- Pivot for the latch trigger inside a keg coupler's hollow lever. All the latch's load crosses it.
- Datum: the lever's mid-plane. Its outer faces are 15.3 mm either side.
- Lever: one 3 mm hole, drilled from one side only and ending 12.5 mm beyond the mid-plane. The lever's walls begin 9.1 mm from the mid-plane.
- Trigger: two walls, each from 7.2 to 8.7 mm out, with 3.1 mm holes, turning 11° on the pin.
- Load: 230 N, shared by the two walls.
- It must stay in when the coupler is dropped, and come out with a simple hand tool for repair.
- Little may stand out from the lever's side, where the hand closes.
- Wet. 10,000 a year.

The hole is blind, so the pin can't be driven out from behind and must be drawn by its head. I give it a low domed head, 5.5 mm across and 1.2 mm high, which stops about 0.1 mm off the lever for a thin blade to get under.

Only the first 4 mm of shank grips: a knurl of 3.1 mm in the 3 mm hole. It ends inside the lever's wall, well short of the trigger. The rest is 2.95 mm, so it slides in easily and the trigger turns freely.

At 27 mm long, the pin reaches 2.5 mm into the blind wall and stops 0.9 mm short of the hole's end. A chamfered tip finds the holes.

Each of the two shear planes carries 115 N on 6.8 mm², or 17 MPa. Stainless 304 does that easily, and a headed pin with a rolled knurl wastes almost no wire.

The part in FreeCAD (millimetres):

```python
"""Trigger pin. The head stands on z = 0, 15.4 mm from the lever's mid-plane. Only the knurl grips, in the lever's wall next to the head; a blade under the head prises the pin out."""

import FreeCAD as App
import Part
from FreeCAD import Vector

PIVOT_D = 2.95
PIVOT_L = 27
PIVOT_HEAD_D = 5.5
PIVOT_HEAD_H = 1.2
PIVOT_KNURL_D = 3.1
PIVOT_KNURL_L = 4

r, knurled = PIVOT_D / 2, PIVOT_KNURL_D / 2

profile = Part.makePolygon([
    Vector(0, 0, -PIVOT_L),
    Vector(r - 0.3, 0, -PIVOT_L),
    Vector(r, 0, 0.3 - PIVOT_L),
    Vector(r, 0, -PIVOT_KNURL_L - 0.3),
    Vector(knurled, 0, -PIVOT_KNURL_L),
    Vector(knurled, 0, 0),
    Vector(PIVOT_HEAD_D / 2, 0, 0),
    Vector(PIVOT_HEAD_D / 2, 0, PIVOT_HEAD_H),
    Vector(0, 0, PIVOT_HEAD_H),
    Vector(0, 0, -PIVOT_L),
])
pin = Part.Face(profile).revolve(Vector(0, 0, 0), Vector(0, 0, 1), 360)

top_edges = [e for e in pin.Edges if e.BoundBox.ZMin > PIVOT_HEAD_H - 0.01]
result = pin.makeFillet(0.8, top_edges)
Part.show(result)
```
